A zither player presses this bar down to damp the strings outside one chord. It crosses 23 strings and carries 6 mm felts underneath.
- Each end slides in a vertical slot, 8 mm wide with a round back; the backs are 216 mm apart. It must slide freely and tilt slightly.
- Springs 5 mm across push up under it, 104 mm either side of its middle.
- From the felt stop above to the string tops is 21.2 mm. Bar and felts must leave 2 mm free at rest. Travel is 4 mm at most.
- A button stands at the middle on a 3 mm steel pin, glued 8 mm deep.
- A label is held by two 1 mm nails, 44.5 and 65.5 mm from the middle.
- Pressing takes about 8 N; a rough push may reach 70 N. The slot floors then carry the bar, 198 mm apart.
- Five to an instrument, 15,000 a year.

All the felts must press on their strings by the end of the travel, so the bar has to be stiff. Maple, 7.5 mm wide and 13 mm high, fits the height left over and bends only about 0.05 mm between middle and ends under an 8 N press.

A 70 N push gives 70 x 198 / 4 = 3,465 N·mm at the middle. That is also the weakest section, because of the pin hole; it sees about 25 MPa, well within maple's strength.

The length is 214.8 mm and the ends are fully rounded to match the slot backs. That leaves 1.2 mm of play lengthwise and 0.5 mm sideways: enough to slide and tilt, at some risk of rattle.

The bar is one plain section, cut from planed strip, with its ends rounded on the router. The top has a 3.1 mm hole for the glued pin and two 0.8 mm holes that grip the nails. The underside is flat and left bare of lacquer where the felts are glued. One bar suits all five chords; only the felts differ.

The model, in CadQuery:

```python
"""Chord bar."""

from math import radians, tan
import cadquery as cq

TAIL_W = 230
DRIVE_FIT = 0.2
BAR_W = 7.5
BAR_H = 13
HOLDER_INSET = 1
SLOT_PLAY, END_PLAY, SLOT_IN = 0.5, 1.2, 10
PEG_SUNK = 8
PEG_HOLE = 3.1
LABEL_Y = 55
NAIL_SPAN = 21
NAIL_D = 1
NAIL_L = 6
SPAN = TAIL_W - 2 * (HOLDER_INSET + SLOT_IN)
BAR_L = SPAN + BAR_W + SLOT_PLAY - END_PLAY


def drill(d, depth):
    """A drilled hole with its 118 degree point, from 2 above the face."""
    return (
        cq.Workplane("XZ")
        .polyline([(0, 2), (0, -depth - d / 2 / tan(radians(59))), (d / 2, -depth), (d / 2, 2)])
        .close()
        .revolve(360, (0, 0), (0, 1))
    )


bar = (
    cq.Workplane("XY")
    .slot2D(BAR_L, BAR_W, 90)
    .extrude(BAR_H)
    .cut(drill(PEG_HOLE, PEG_SUNK).translate((0, 0, BAR_H)))
)
for s in (-1, 1):
    bar = bar.cut(drill(NAIL_D - DRIVE_FIT, NAIL_L).translate((0, LABEL_Y + s * NAIL_SPAN / 2, BAR_H)))

result = bar
```
